A drone's flight controller senses motion, so it must not feel the rotors, which turn at about 46 revolutions a second in hover. We need something soft between its case and the frame's deck that also holds it down.

The case has a flat base, 64 mm along the aircraft and 92 mm across, and weighs about 0.15 kg. The deck below is flat aluminium. Two screw heads stand up from it, 7.6 mm across and 2.2 mm high; their centres lie 26 mm ahead of the case's middle and 32 mm to either side. The case must not touch them. A cover keeps most of the spray off. One per aircraft, 800 a year.

Foam with adhesive on it can isolate and fasten in one piece, with no screws to carry vibration across. The pad is four blocks, 8 mm high, stuck on a 2 mm sheet of the same foam, which lies on the deck and keeps their spacing. Blocks and sheet are cut on steel-rule dies, which are cheap to make and give rounded corners at no extra cost. The blocks stand 2 mm inside the sheet's edge, so they needn't be placed exactly.

The two screw heads decide the width. Their inner edges are 28.2 mm from the centre line, so the pad is 54 mm wide and passes between them with 1.2 mm on each side. It is 56 mm long, which keeps it 4 mm inside the case at both ends. At 10 mm high, less the 1 mm that it settles, it holds the case 6.8 mm above the heads. The cover leaves more than 15 mm free above the controller.

The controller's small weight decides the foam's area and height. At 46 Hz isolation only begins when the case settles 0.23 mm under its own weight. On a single pad of 3,000 mm², 3 mm thick, even soft foam with a modulus of 30 kPa gives 0.05 mm, and the rotors come through. So the case stands on four blocks of such foam, each 11 mm square and, with the sheet beneath, 10 mm high, set near the pad's corners to keep it from rocking. On their 480 mm² its 1.5 N makes 3.1 kPa, and it settles 1 mm. That puts its own bounce at about 16 Hz, and some 13% of the shaking at 46 Hz gets through. Foam is stiffer when shaken fast; at twice the stiffness it would be about a third.

At three times its weight, the controller loads the blocks with 4.4 N, about 9.2 kPa, and sinks about 3 mm. Foam can give way faster as the load grows, but even squeezed to a third of its height the pad keeps the case 1.1 mm above the heads. How well they damp at rotor speed has to be measured in flight.

CAD program (FreeCAD, mm):

```python
"""Flight pad."""

import FreeCAD as App
import Part
from FreeCAD import Vector


def pad(x0, x1, y0, y1, radius, z0, z1):
    """Extrudes an oblong with rounded corners from z0 to z1."""
    box = Part.makeBox(x1 - x0, y1 - y0, z1 - z0, Vector(x0, y0, z0))
    uprights = [e for e in box.Edges if abs(e.CenterOfMass.z - (z0 + z1) / 2) < 1e-3]
    return box.makeFillet(radius, uprights)


PILOT_PAD_T, PILOT_SHEET_T, PILOT_BLOCK = 10, 2, 11  # height in all and of the sheet, and side of the blocks; soft foam with a modulus of 30 kPa

foam = pad(-28, 28, -27, 27, 4, 0, PILOT_SHEET_T)  # joins the blocks
blocks = []
for x in (-26, 26 - PILOT_BLOCK):  # small and tall, so that the light case settles far enough to be isolated
    for y in (-25, 25 - PILOT_BLOCK):
        blocks.append(pad(x, x + PILOT_BLOCK, y, y + PILOT_BLOCK, 1, PILOT_SHEET_T, PILOT_PAD_T))

result = foam.multiFuse(blocks).removeSplitter()
Part.show(result)
```
